Background: in a walking toy, a left and a right crank must turn together, half a turn apart, with a gear between them. This part joins the three.

Requirements, measured from the gear's back face along the shaft:
- Each crank has a post of 3 x 5 mm with two corners cut by 0.8 mm, both on the same 3 mm side, 5.5 mm long, tapering 0.6 degrees a side.
- The two cranks are the same part, set face to face. The crank pin stands out beyond one 5 mm side of the post.
- The posts rise from flat floors at -13.6 and +10.6 mm.
- The gear has a rectangular hole of 5.2 x 7.2 mm at its back face, narrowing 0.5 degrees a side toward the + end. It slides on from the + end and must not pass zero.
- A child must be unable to fit the cranks at any other angle.
- Worst torque is 85 mN m, with the motor stalled and one shaft taking it all.
- It is put together and taken apart by hand. Yearly need: 120,000.

The part is a rectangular sleeve, 24 mm long, which leaves 0.1 mm to each crank's floor. Acetal suits a joint that is pushed together by hand, and injection moulding gives the keyed hole for nothing.

The hole copies the posts' outline with its two cut corners right through, so each crank enters one way only and the pair ends up half a turn apart. Two core pins form it and meet at the gear's back face. The hole therefore widens toward both ends and roughly follows the posts' taper, with 0.04 to 0.08 mm a side where they sit.

Outside, the sleeve is 5.1 x 7.1 mm at the gear's back face and narrows toward the ends. Two wings, 0.8 mm proud, stop the gear there. The wall is thinnest at the far end, 0.86 mm; 85 N mm / (2 x 24 mm² x 0.86 mm) gives 2 MPa of shear.

The model, in build123d:

```python
"""Coupler bar. A keyed sleeve that holds a left and a right crank half a turn apart; z = 0 is the shoulder for the output gear."""

import math
from build123d import *

CORE_DRAFT = 0.6  # the two wings, degrees
LEAST_DRAFT = 0.5  # walls that must stay square, degrees
RIB = 1.0
KEY = (3, 5)
KEY_CORNER = 0.8
BAR, BAR_L, BAR_STOP = (5.1, 7.1), 24, 0.8
OUTPUT_X = 1.5


def lean(length, angle=CORE_DRAFT):
    """What a drafted wall moves over that length."""
    return abs(length) * math.tan(math.radians(angle))


def both_sides(half):
    """A closed outline, anticlockwise, from its right half."""
    return [*half, *[(-x, y) for x, y in reversed(half) if x]]


def oblong(x0, x1, y0, y1):
    return [(x0, y0), (x1, y0), (x1, y1), (x0, y1)]


def centred(size, grow=0.0):
    return oblong(-size[0] / 2 - grow, size[0] / 2 + grow, -size[1] / 2 - grow, size[1] / 2 + grow)


def inset(points, by):
    """The outline moved inward, with sharp corners."""
    corners = [Vector(*p) for p in points]
    hand = math.copysign(1, sum(a.cross(b).Z for a, b in zip(corners, corners[1:] + corners[:1])))
    moved = []
    for before, here, after in zip(corners[-1:] + corners[:-1], corners, corners[1:] + corners[:1]):
        first, second = (Vector(0, 0, hand).cross((b - a).normalized()) for a, b in ((before, here), (here, after)))
        spot = here + (first + second) * (by / (1 + first.dot(second)))
        moved.append((spot.X, spot.Y))
    return moved


def outline(points, plane=Plane.XY):
    return plane * Face(Wire.make_polygon([Vector(*p) for p in points]))


def stacked(*rows, plane=Plane.XY):
    """A faceted solid through (height, outline) rows."""
    with BuildPart() as solid:
        loft([outline(points, plane.offset(height)) for height, points in rows], ruled=True)
    return solid.part


def drafted(points, start, end, angle=CORE_DRAFT, plane=Plane.XY):
    """A prism that narrows from start to end; with a negative angle it widens."""
    return stacked((start, points), (end, inset(points, lean(end - start, angle))), plane=plane)


def key_outline():
    (x, y), cut = centred(KEY)[2], KEY_CORNER
    return both_sides([(x, -y), (x, y - cut), (x - cut, y)])


ends, hole = (-BAR_L / 2 - OUTPUT_X, BAR_L / 2 - OUTPUT_X), inset(key_outline(), 0.05)
with BuildPart() as bar:
    for end in ends:
        add(drafted(centred(BAR), 0, end, LEAST_DRAFT))
    add(drafted(centred((BAR[0] + 2 * BAR_STOP, KEY[0])), 0, -RIB))
    for end in ends:
        add(drafted(hole, 0, end, -LEAST_DRAFT), mode=Mode.SUBTRACT)

result = bar.part
```
